Where a vehicle's plastic nose meets its right side panel, one piece must hold the nose to the frame and back up the side panel's edge, which is glued down elastically over at least 200 mm of height. From the hole in the underside of a steel cross tube, through which an M6 screw comes from above, the seam passes 84 mm forward at that level and leans back by 6.8°, and the inside of both panels lies 41 mm outboard, with the nose curving round to the front ahead of the seam. The nose weighs 4 kg on six points and is shaken at 3 g, about 20 N here; 20 a year.

The piece has to fit the inside of a curved, leaning corner and end in a level seat. Printed nylon gives both without a tool.

A shell follows the inside of the corner over 250 mm of height, 4 mm thick along the side and about 6 mm across the front. It reaches about 20 mm ahead of the seam and round the corner to 27 mm inboard of the panels' inside, where it is bonded to the nose, and 18 mm behind the seam as a landing for the side panel's glue. With the landing on the nose's own cleat, the two skins line up without a separate strip. An elastic bead needs about 2 mm, and on a landing that touched the side panel's inside it would push the panel out by as much. So the landing's face steps 2 mm inboard at the seam.

At the tube's level a block 40 mm high lies against the nose's inside and ties the shell to an arm. The arm is 24 mm wide and 18 mm high and runs back under the tube to 9 mm past the screw. Its top carries an 8 mm hole, 12 mm deep, for a heat-set M6 insert.

20 N on about 100 mm of arm is 2 N m, or about 2 MPa at the insert's hole.

CAD program (CadQuery, mm):

```python
"""Right pillar cleat, built as its left twin and mirrored at the end.

It is drawn in the vehicle's coordinates: x runs back, y to the right, and z up from the ground.
The screw's axis meets the underside of the cross tube at (-580, 396, 530).
"""

import math
import cadquery as cq

FLANK_Y = 440
INSERT_D, INSERT_L = 8, 10  # heat-set, M6
WALL = 3
HULL_EDGE_R = 12
PILLAR_X, PILLAR_Z, PILLAR_LEAN = -687, 408, 6.8
PILLAR_PLANS = ((280, 1250), (1060, 640))  # height, and the radius of the nose in plan there
DRAFT = 3
CLEAT_W, CLEAT_H = 24, 18
SEAM_LAP = 18
SEAM_LAP_T = 4
LAP_GLUE_T = 2  # the elastic bead between lap and flank
PILLAR_LAP_Z = (440, 690)
LIGHT_TUBE = 20
POST_X = (-560, 595)
LOW_TIE_Z = 540
FLANK_SCREW_Y = 396
Y = cq.Vector(0, 1, 0)


def cos(a):
    return math.cos(math.radians(a))


def sin(a):
    return math.sin(math.radians(a))


def tan(a):
    return math.tan(math.radians(a))


def block(x0, x1, y0, y1, z0, z1):
    return cq.Workplane("XY", origin=(x0, y0, z0)).box(x1 - x0, y1 - y0, z1 - z0, centered=False)


def prism(points, y, amount):
    """Extrudes a polygon in x and z from y towards the left."""
    return cq.Workplane("XZ", origin=(0, y, 0)).polyline(points).close().extrude(amount)


def pillar_x(z):
    return PILLAR_X + (z - PILLAR_Z) * tan(PILLAR_LEAN)


def seam(z, x):
    """The x and z of a point at that height, so far behind the seam."""
    return pillar_x(z) + 8 + x, z


def hull(inset):
    """The cabin's nose and flanks as one solid, its skin moved in by inset."""
    plans = []
    for z, radius in PILLAR_PLANS:
        centre = pillar_x(z) + math.sqrt(radius ** 2 - FLANK_Y ** 2)
        r, wide = radius - inset, FLANK_Y + 20
        x = centre - math.sqrt(r * r - wide * wide)
        plans.append(
            cq.Workplane("XY", origin=(0, 0, z))
            .moveTo(x, -wide)
            .threePointArc((centre - r, 0), (x, wide))
            .lineTo(900, wide)
            .lineTo(900, -wide)
            .close()
            .val()
        )
    return (
        cq.Workplane(obj=cq.Solid.makeLoft(plans, True))
        .intersect(cq.Workplane("XY").box(4000, 2 * (FLANK_Y - inset), 4000))
        .faces("<Y")
        .edges("<X")
        .fillet(HULL_EDGE_R - inset)
    )


def inside_nose_seam(z0, z1, ahead, inboard):
    """What the skin wraps at the left seam between nose and flank: from the lap's edge under the flank to so far ahead of the seam."""
    room = prism(
        [seam(z0, -ahead), seam(z0, SEAM_LAP), seam(z1, SEAM_LAP), seam(z1, -ahead)],
        inboard - FLANK_Y,
        inboard + 25,
    ).intersect(hull(WALL))
    # Ahead of the seam the nose's side draws in a little, to leave the tool
    forward = cq.Vector(-cos(PILLAR_LEAN), 0, sin(PILLAR_LEAN))
    side = cq.Plane(
        origin=cq.Vector(pillar_x(0) + 8, -FLANK_Y, 0) - forward,
        normal=forward * sin(DRAFT / 2) - Y * cos(DRAFT / 2),
    )
    outside = cq.Workplane(side).workplane(offset=-WALL).rect(2000, 2000).extrude(50)
    return room.cut(outside)


def make_left_pillar_cleat():
    """It is bonded into the nose's corner, and reaches under the seam as a lap for the flank."""
    top, y, (z0, z1) = LOW_TIE_Z - LIGHT_TUBE / 2, -FLANK_SCREW_Y, PILLAR_LAP_Z
    nose_tie_x = POST_X[0] - LIGHT_TUBE
    inboard = WALL + SEAM_LAP + 9

    lap = inside_nose_seam(z0, z1, 40, inboard).cut(
        inside_nose_seam(z0 - 1, z1 + 1, 40, inboard).translate((SEAM_LAP_T, SEAM_LAP_T + LAP_GLUE_T, 0))
    )
    # Behind the seam the lap's face steps inboard, to leave room for the flank's glue
    glue = [seam(z0 - 1, 0), seam(z0 - 1, SEAM_LAP + 1), seam(z1 + 1, SEAM_LAP + 1), seam(z1 + 1, 0)]
    lap = lap.cut(prism(glue, WALL + LAP_GLUE_T - FLANK_Y, LAP_GLUE_T + 1))

    insert_hole = (
        cq.Workplane("XY", origin=(nose_tie_x, y, top))
        .circle(INSERT_D / 2)
        .extrude(-(INSERT_L + 2))
    )
    return (
        block(-730, -668, y - 22, y + 22, top - 40, top)
        .union(block(-680, nose_tie_x + 9, y - CLEAT_W / 2, y + CLEAT_W / 2, top - CLEAT_H, top))
        .intersect(hull(WALL))
        .union(lap)
        .cut(insert_hole)
    )


piece = make_left_pillar_cleat()

result = piece.mirror("XZ")
```
